Two small castors stop the nose of a tracked machine from diving into soft sand. Design the piece that joins each one to the chassis.

The chassis rail is a 40 mm square tube, 2 mm wall. Its underside is 115 mm above the track line, and its front end lies 30 mm ahead of the castor's centre. The castor's centre is 27 mm outboard of the rail's outer face. From mounting face to tread the castor is 92 mm high, and its tread should hang 10 to 20 mm above the track line. Its 2.5 mm plate takes M6 x 10 screws from below, at ±17 mm across and ±30 mm along.

In a dive each castor pushes up with 1 kN. The place is wet, salty and sandy. Left and right together we need 40 a year.

The castor stands beside the rail, so the joint has to reach out from under it. A flat plate does that. I make it 8 mm thick, which puts the tread 15 mm above the track line, in the middle of the range.

The same thickness takes the screws. After the castor's own plate, 7.5 mm of M6 is left, all of it in thread, so no nuts are needed close beside the rail.

The plate reaches under the whole rail and 4 mm past its inner side, which leaves a land to weld along both lower corners. Bending at the rail's outer corner is 1,000 N x 27 mm on an 80 x 8 section, or 32 MPa. Toward the inner edge it narrows from 80 to 56 mm, so the inner weld ends just behind the rail's front end.

It is mild steel, laser-cut, drilled and tapped, and coated after welding. Between the two welds the lap under the rail is open at front and rear, and no coating reaches into it. Both ends are closed with polyurethane sealant after coating, or salt water would rust the rail's 2 mm wall from below. The outline is symmetrical, so one piece fits either side.

CAD program (FreeCAD, mm):

```python
"""Castor pad. The origin is at the castor's centre on the pad's underside, 107 mm above the track line; x points away from the rail, z up."""

import FreeCAD as App
import Part
from FreeCAD import Vector

HALF = 340
SILL = 115
TUBE = 40
INNER = HALF - TUBE
CASTOR_X = 367
CASTOR_TOP = SILL - 8
CASTOR_HOLES = [(x, y) for x in (-17, 17) for y in (-30, 30)]


def plate(outline, t, holes=(), corner=3):
    """A flat piece with rounded corners; holes: (places, diameter)."""
    points = [Vector(x, y, 0) for x, y in outline]
    face = Part.Face(Part.makePolygon(points + points[:1]))
    piece = face.extrude(Vector(0, 0, t))
    if corner:
        upright = [e for e in piece.Edges if e.BoundBox.ZLength > t / 2]
        piece = piece.makeFillet(corner, upright)
    for places, d in holes:
        for x, y in places:
            piece = piece.cut(Part.makeCylinder(d / 2, t + 2, Vector(x, y, -1)))
    return piece


inner, outer = INNER - 4 - CASTOR_X, CASTOR_X - HALF

result = plate([(inner, -28), (-outer, -40), (outer, -40), (outer, 40), (-outer, 40), (inner, 28)], SILL - CASTOR_TOP, [(CASTOR_HOLES, 6)])
Part.show(result)
```
